- Fixed housing of a hollow-shaft motor. Millimetres; z from the machine's mounting face, angles from +x.
- Machine: four M4, 4.5 full thread, 70 circle, from 45°.
- Bearing outer rings 52 × 7: from z 12.3 (sliding) and 21.6 (bonded). Wave spring, 48 bore, thrusts at z 20.3.
- Stator: bore 55, from z 17.1; key 3.9 wide, flat 27 off axis, at 270°.
- Insulated stator board, 76/57.3, on z 12.7. Plugs at radius 32.3: 4 diameter at 158°, 176°, 194°; 5.1 × 2.5 at 339°.
- Driver board on z 5, cover on z 1.6: four M2 × 6 each, 67 circle, from 31° and 59°. Board dowels: 2 diameter, 69 circle, 25° and 115°.
- Connectors below z 10.2: x −10.8 to 8.8 at 270°, 2.8 to 8.8 at 90°.
- Rotor rim above z 14.7.
- 3.7 N·m, 1.4 N·m tilt, 19 W; 1,000 yearly.

The bearing seats and stator seat must share one axis, and the winding's heat must reach the machine. I turn the base from thick 6061-T6 tube, with all seats in the second chucking. A casting would need a tool and the same turning afterwards.

A rib 1.3 mm thick, bored 48.6, separates the bearings: the bonded ring rests on one side, the spring on the other. Both seats are 52.02. The tube outside them is 54.95, leaving play for adhesive under the stator. An undercut lets the stack seat squarely. The keyway leaves about 0.9 mm of wall, the thinnest place.

Four lugs of 4 mm radius carry the M4 threads down to the mounting face, so neither cover nor board takes load. Each lug steps down for the M2 threads, and two are longer for the dowels. The web under the stator board is 1.5 mm, with separate openings for the plugs. Black anodising finishes it.

CAD program (CadQuery, mm):

```python
"""Base."""

import math
import cadquery as cq

BODY_D = 79
HEIGHT = 36
BASE_H = 13.9
EDGE, LEAD_IN, SEAM = 0.4, 0.3, 0.15  # chamfers
WINDOW_W, WINDOW_H, WINDOW_R = 22.5, 11, 1.5
BOND = 0.05  # play for adhesive
MOUNT_PCD = 70
BOLTS, BOLT_ANGLE = 4, 45
FULL_THREAD, TAP_LEAD = 4.5, 1.8  # the tap's tip goes past the full thread by its lead
M4 = {"d": 4, "pitch": 0.7, "depth": FULL_THREAD + TAP_LEAD, "drilled": 7.5}
M2 = {"d": 2, "pitch": 0.4, "depth": 5.2, "drilled": 6.4}  # ISO 261, for board and cover
DRILL_POINT = 140
BEARING_OD = 52
BEARING_W = 7
OUTER_RING_ID = 48.6
RIB_ID, RIB_T, RIB_Z = OUTER_RING_ID, 1.3, 20.3
BEARING_DROP = 0.1  # under preload the upper inner ring stands so far below its outer ring
RIB_TOP_Z = RIB_Z + RIB_T
UPPER_BEARING_Z = RIB_TOP_Z - BEARING_DROP
TUBE_TOP_Z = UPPER_BEARING_Z + BEARING_W
STATOR_ID = 55
STATOR_Z = 17.1
KEY_W, KEY_R, KEY_PLAY = 3.9, 27, 0.1
WELL_D, WELL_Z = 76.4, 12.7
PLUG_R, PHASE_ANGLES, NTC_PLUG_ANGLE = 32.3, {"U": 158, "V": 176, "W": 194}, 339
COLLAR_HOLE_D = 4.3
PLUG_SLOT_L, PLUG_SLOT_W = 7, 2.8
POCKET_D, WEB_Z, POCKET_FILLET = 75, 11.2, 3
TUBE_D = STATOR_ID - BOND
UNDERCUT_D, UNDERCUT_W = 54.5, 1.1
STATOR_SHOULDER_D = 57
SEAT_D = BEARING_OD + 0.02  # H7
KEYWAY_END_R = 1.5
LUG_R, LUG_SPREAD = 4, 12  # each lug steps down to the cover on one side and to the board on the other
SCREW_PCD, SCREW_SPREAD = 67, 14
DOWEL_LUG_SPREAD, DOWEL_PCD, DOWEL_SPREAD, DOWELS = 18, 69, 20, 2  # two lugs are longer, for dowels that lead the board onto the plugs
DOWEL_D = 2
DOWEL_REAMED, DOWEL_PILOT_D, DOWEL_DRILLED = 3.3, 1.8, 4
REAR_WINDOW_W = 8
COVER_SCREW_ANGLE, BOARD_SCREW_ANGLE = BOLT_ANGLE + SCREW_SPREAD, BOLT_ANGLE - SCREW_SPREAD
COVER_T = 1.5
COVER_Z = 0.1
BOARD_T = 1.6
BOARD_Z = 3.4
COVER_SEAT_Z, BOARD_SEAT_Z = COVER_Z + COVER_T, BOARD_Z + BOARD_T
POCKET_STEPS = [  # depth, and the span of each lug
    (COVER_SEAT_Z, [(0, 0)] * BOLTS),
    (BOARD_SEAT_Z, [(0, LUG_SPREAD)] * BOLTS),
    (WEB_Z, [(-DOWEL_LUG_SPREAD, LUG_SPREAD)] * DOWELS + [(-LUG_SPREAD, LUG_SPREAD)] * (BOLTS - DOWELS))]
PH_X = 5.8
BASE_OUTSIDE = [(BODY_D, 0, EDGE), (BODY_D, BASE_H, SEAM), (STATOR_SHOULDER_D, BASE_H, 0), (STATOR_SHOULDER_D, STATOR_Z, 0),
                (TUBE_D, STATOR_Z, 0), (TUBE_D, TUBE_TOP_Z, LEAD_IN)]
BASE_INSIDE = [(STATOR_SHOULDER_D, 0, 0), (STATOR_SHOULDER_D, WEB_Z, 0), (SEAT_D, WEB_Z, LEAD_IN), (SEAT_D, RIB_Z, 0), (RIB_ID, RIB_Z, 0),
               (RIB_ID, RIB_TOP_Z, 0), (SEAT_D, RIB_TOP_Z, 0), (SEAT_D, TUBE_TOP_Z, LEAD_IN)]


def polar(radius, angle, aside=0):
    """The point so far out along a ray, and so far to its left."""
    c, s = math.cos(math.radians(angle)), math.sin(math.radians(angle))
    return radius * c - aside * s, radius * s + aside * c


def bolt_circle(pcd, angle):
    return [polar(pcd / 2, angle + k * 360 / BOLTS) for k in range(BOLTS)]


MOUNT_HOLES = bolt_circle(MOUNT_PCD, BOLT_ANGLE)
COVER_HOLES = bolt_circle(SCREW_PCD, COVER_SCREW_ANGLE)
BOARD_HOLES = bolt_circle(SCREW_PCD, BOARD_SCREW_ANGLE)
DOWEL_HOLES = bolt_circle(DOWEL_PCD, BOLT_ANGLE - DOWEL_SPREAD)[:DOWELS]
PHASE_HOLES = [polar(PLUG_R, angle) for angle in PHASE_ANGLES.values()]


def half_section(outside, inside):
    """The outline that a turned piece is revolved from."""
    corners = outside + inside[::-1]
    places = [cq.Vector(d / 2, z) for d, z, _ in corners]
    points = []
    for i, (_, _, size) in enumerate(corners):
        if size:
            for neighbour in (places[i - 1], places[(i + 1) % len(places)]):
                points.append(places[i] + (neighbour - places[i]).normalized() * size)
        else:
            points.append(places[i])
    return cq.Workplane("XZ").polyline([(p.x, p.y) for p in points]).close()


def drill_point(d):
    return d / 2 / math.tan(math.radians(DRILL_POINT / 2))


def stepped_hole(d, depth, core, drilled):
    """A hole that is tapped or reamed short of its drilled depth, from z = 0 upward."""
    return (
        cq.Workplane("XZ")
        .polyline([(0, 0), (0, drilled + drill_point(core)), (core / 2, drilled), (core / 2, depth), (d / 2, depth), (d / 2, 0)])
        .close()
        .revolve(360, (0, 0, 0), (0, 1, 0))
    )


def tapped_hole(thread):
    return stepped_hole(thread["d"], thread["depth"], thread["d"] - thread["pitch"], thread["drilled"])


def lug(first, last, height):
    """A lug on the mounting circle, from one angle to the other."""
    r = MOUNT_PCD / 2
    if first == last:
        return cq.Workplane("XY").pushPoints([polar(r, first)]).circle(LUG_R).extrude(height)
    middle = (first + last) / 2
    return (
        cq.Workplane("XY")
        .moveTo(*polar(r - LUG_R, first))
        .threePointArc(polar(r - LUG_R, middle), polar(r - LUG_R, last))
        .threePointArc(polar(r, last, LUG_R), polar(r + LUG_R, last))
        .threePointArc(polar(r + LUG_R, middle), polar(r + LUG_R, first))
        .threePointArc(polar(r, first, -LUG_R), polar(r - LUG_R, first))
        .close()
        .extrude(height)
    )


def pocket(depth, spans):
    """The base's pocket between its four lugs."""
    body = cq.Workplane("XY").circle(POCKET_D / 2).extrude(depth)
    for k, (first, last) in enumerate(spans):
        angle = BOLT_ANGLE + k * 360 / BOLTS
        body = body.cut(lug(angle + first, angle + last, depth))

    def is_corner(edge):
        c = edge.Center()
        return math.isclose(math.hypot(c.x, c.y), POCKET_D / 2, abs_tol=1e-4) and abs(c.y) > LUG_R

    return body.edges("|Z").filter(is_corner).fillet(POCKET_FILLET)


base = half_section(BASE_OUTSIDE, BASE_INSIDE).revolve(360, (0, 0, 0), (0, 1, 0))

# undercut, so that the stack seats
base = base.cut(
    cq.Workplane("XY", origin=(0, 0, STATOR_Z)).circle(STATOR_SHOULDER_D / 2).circle(UNDERCUT_D / 2).extrude(UNDERCUT_W)
)

# well for the stator board
base = base.cut(
    cq.Workplane("XY", origin=(0, 0, WELL_Z)).circle(WELL_D / 2).circle(STATOR_SHOULDER_D / 2).extrude(BASE_H - WELL_Z)
)

for depth, spans in POCKET_STEPS:
    base = base.cut(pocket(depth, spans))

# window for power and CAN
base = base.cut(
    cq.Workplane("XZ").rect(WINDOW_W, 2 * WINDOW_H).extrude(BODY_D).edges("|Y").fillet(WINDOW_R)
)

# window for RS485
base = base.cut(
    cq.Workplane("XZ").center(PH_X, 0).rect(REAR_WINDOW_W, 2 * WINDOW_H).extrude(-BODY_D).edges("|Y").fillet(WINDOW_R)
)

# stator keyway
base = base.cut(
    cq.Workplane("XZ", origin=(0, -(KEY_R - KEY_PLAY), STATOR_Z - KEYWAY_END_R))
    .rect(KEY_W + KEY_PLAY, HEIGHT, centered=(True, False))
    .extrude(BODY_D)
    .edges("|Y")
    .fillet(KEYWAY_END_R)
)

# the plugs pass the web and clock the stator board
base = base.cut(
    cq.Workplane("XY", origin=(0, 0, WEB_Z))
    .pushPoints(PHASE_HOLES)
    .circle(COLLAR_HOLE_D / 2)
    .extrude(WELL_Z - WEB_Z)
)
base = base.cut(
    cq.Workplane("XY", origin=(0, 0, WEB_Z))
    .pushPoints([polar(PLUG_R, NTC_PLUG_ANGLE)])
    .slot2D(PLUG_SLOT_L, PLUG_SLOT_W, NTC_PLUG_ANGLE)
    .extrude(WELL_Z - WEB_Z)
)

dowel_hole = stepped_hole(DOWEL_D, DOWEL_REAMED, DOWEL_PILOT_D, DOWEL_DRILLED)
for x, y in DOWEL_HOLES:
    base = base.cut(dowel_hole.translate((x, y, BOARD_SEAT_Z)))

for thread, holes, z in ((M4, MOUNT_HOLES, 0), (M2, COVER_HOLES, COVER_SEAT_Z), (M2, BOARD_HOLES, BOARD_SEAT_Z)):
    for x, y in holes:
        base = base.cut(tapped_hole(thread).translate((x, y, z)))

result = base
```
